- Tube under a laser head's optics block. It holds the focus lens from below and carries cover glass, cooling and powder collar. Ten a year.
- Datum: the block's underside, on the beam's axis.
- Lens: 50 mm across, in a 50 mm bore, lower face 27 mm above the datum, held through an O-ring of 2 mm cord. Keep 45 mm clear for the beam.
- Block threads: four M5 on a 66 mm circle.
- Cover glass: cell M50x1.5 with 8 mm of thread, screwed in from below.
- Water sleeve: bore 94 mm, from the datum to 26 mm below; two opposite ports 13 mm below. Water at 4 bar.
- Collar: at 69 mm below, 104 mm across, spigot 83.8 mm, four M4 on a 94 mm circle.
- Side threads: gas M5 at 43 mm, sensor M8x1 at 62 mm, thermal switch M4 at 39 mm below. Sensor and switch face the arm's flange (+Y), the gas thread lies 75 degrees from them toward -X. The screws of block and collar lie at 45 degrees to X and Y.
- Stray light of a 4 kW laser heats it.

Lens, glass and collar must share one axis and heat must reach the water, so all of it is one turning in 6061.

A spigot of 49.92 mm rises 25.4 mm into the block. It stops 1.6 mm under the lens, which squeezes the 2 mm O-ring by 0.4 mm and holds the glass softly.

Below is a web 20 mm thick. It takes the block screws, and the cover glass's thread in its middle. Round it runs a water channel 10 mm wide and 7 mm deep, between two O-ring grooves. From a screw hole to the water 4.2 mm of metal remain.

Under the web the bore widens to 84 mm for the collar. Below the water sleeve the outside is 104 mm, so the wall there is 10 mm thick. That gives the gas fitting and the sensor their threads, and leaves 3 mm on each side of the M4 collar screws.

CAD program (CadQuery, mm):

```python
"""Lens barrel. The origin lies on the beam's axis, 95 mm above the datum: the block's underside is at z = -95, and z points up."""

import math
import cadquery as cq

PITCH = {3: 0.5, 4: 0.7, 5: 0.8, 6: 1, 8: 1.25, 10: 1.5, 12: 1.75, 16: 2, 20: 2.5}
CLEAR = {3: 3.4, 4: 4.5, 5: 5.5, 6: 6.6, 8: 9, 10: 11, 12: 13.5, 16: 17.5, 20: 22}
CORE = {3: 2.5, 4: 3.3, 5: 4.2, 6: 5, 8: 6.8, 10: 8.5, 12: 10.2, 16: 14, 20: 17.5}
POINT = 0.18  # height of a 140 degree drill point, in diameters
WIDE_PLAY = 0.08


def polar(r, angle):
    return r * math.cos(math.radians(angle)), r * math.sin(math.radians(angle))


def radial(r, angle, z):
    """A plane at radius r that faces away from the beam's axis."""
    return cq.Plane(origin=(*polar(r, angle), z), xDir=(0, 0, 1), normal=(*polar(1, angle), 0))


def turn(profile):
    """Revolves a profile of (radius, z)."""
    return cq.Workplane("XZ").polyline(profile).close().revolve(360, (0, 0, 0), (0, 1, 0))


def tap(body, planes, m, depth):
    """Blind tapped holes: the core hole runs three pitches past the thread."""
    floor, r = depth + 3 * PITCH[m], CORE[m] / 2
    tool = turn([(0, -floor - 2 * r * POINT), (r, -floor), (r, -depth), (m / 2, -depth), (m / 2, 0), (0, 0)]).val()
    for plane in planes:
        body = body.cut(cq.Workplane(obj=tool.moved(plane.location)))
    return body


GROOVE = (2.7, 1.6)
BLOCK_Z = (-95, 105)
APERTURE = 45
LENS, LENS_TOP = (50, 10), -58
GLASS_THREAD = (50, 1.5)
BARREL_WEB, BARREL_END, OPTIC_R, BARREL_BORE = BLOCK_Z[0] - 20, -164, 52, 84
BARREL_TOP = LENS_TOP - LENS[1] - GROOVE[1]
GLASS_CORE = GLASS_THREAD[0] - GLASS_THREAD[1]
GLASS_THREAD_DEEP = 10
COLLAR_SCREWS = [cq.Plane(origin=(*polar(94 / 2, angle), BARREL_END), xDir=(1, 0, 0), normal=(0, 0, -1)) for angle in (45, 135, 225, 315)]
GAS_PORT = radial(OPTIC_R, 165, -138)
SENSOR_D, SENSOR_AT, THERMAL_SWITCH_AT = 8, radial(OPTIC_R, 90, BARREL_END + 7), radial(OPTIC_R, 90, -134)
JACKET_BORE, JACKET_END, CHANNEL_D, CHANNEL_Z, JACKET_SEAL_Z = 94, -121, 80, (-103, -113), (-99, -117)
JACKET_LAND = (JACKET_BORE - WIDE_PLAY) / 2


def groove(floor, top, bottom):
    return [(JACKET_LAND, bottom), (floor, bottom), (floor, top), (JACKET_LAND, top)]


SEAL_GROOVES = [groove(JACKET_BORE / 2 - GROOVE[1], z + GROOVE[0] / 2, z - GROOVE[0] / 2) for z in JACKET_SEAL_Z]
LENS_BARREL = [(APERTURE / 2, BARREL_TOP), (APERTURE / 2, BARREL_WEB + 14), (GLASS_CORE / 2, BARREL_WEB + 14), (GLASS_CORE / 2, BARREL_WEB), (BARREL_BORE / 2, BARREL_WEB), (BARREL_BORE / 2, BARREL_END),
               (OPTIC_R - 0.5, BARREL_END), (OPTIC_R, BARREL_END + 0.5), (OPTIC_R, JACKET_END), (JACKET_LAND, JACKET_END), *SEAL_GROOVES[1], *groove(CHANNEL_D / 2, *CHANNEL_Z), *SEAL_GROOVES[0],
               (JACKET_LAND, BLOCK_Z[0] - 0.5), (JACKET_LAND - 0.5, BLOCK_Z[0]), ((LENS[0] - WIDE_PLAY) / 2, BLOCK_Z[0]), ((LENS[0] - WIDE_PLAY) / 2, BARREL_TOP - 0.5), (LENS[0] / 2 - 0.5, BARREL_TOP)]

barrel_screws = (
    cq.Workplane("XY", origin=(0, 0, BLOCK_Z[0]))
    .polarArray(66 / 2, 45, 360, 4)
    .circle(CLEAR[5] / 2)
    .extrude(BARREL_WEB - BLOCK_Z[0])
)
gas_port = cq.Workplane(GAS_PORT).circle(5 / 2).extrude(-12)
glass_thread = cq.Workplane("XY", origin=(0, 0, BARREL_WEB)).circle(GLASS_THREAD[0] / 2).extrude(GLASS_THREAD_DEEP)
sensor = cq.Workplane(SENSOR_AT).circle(SENSOR_D / 2).extrude(-12)

part = turn(LENS_BARREL).cut(barrel_screws)
part = tap(part, COLLAR_SCREWS, 4, 9)
part = part.cut(gas_port).cut(glass_thread).cut(sensor)
part = tap(part, [THERMAL_SWITCH_AT], 4, 5.5)

result = part
```
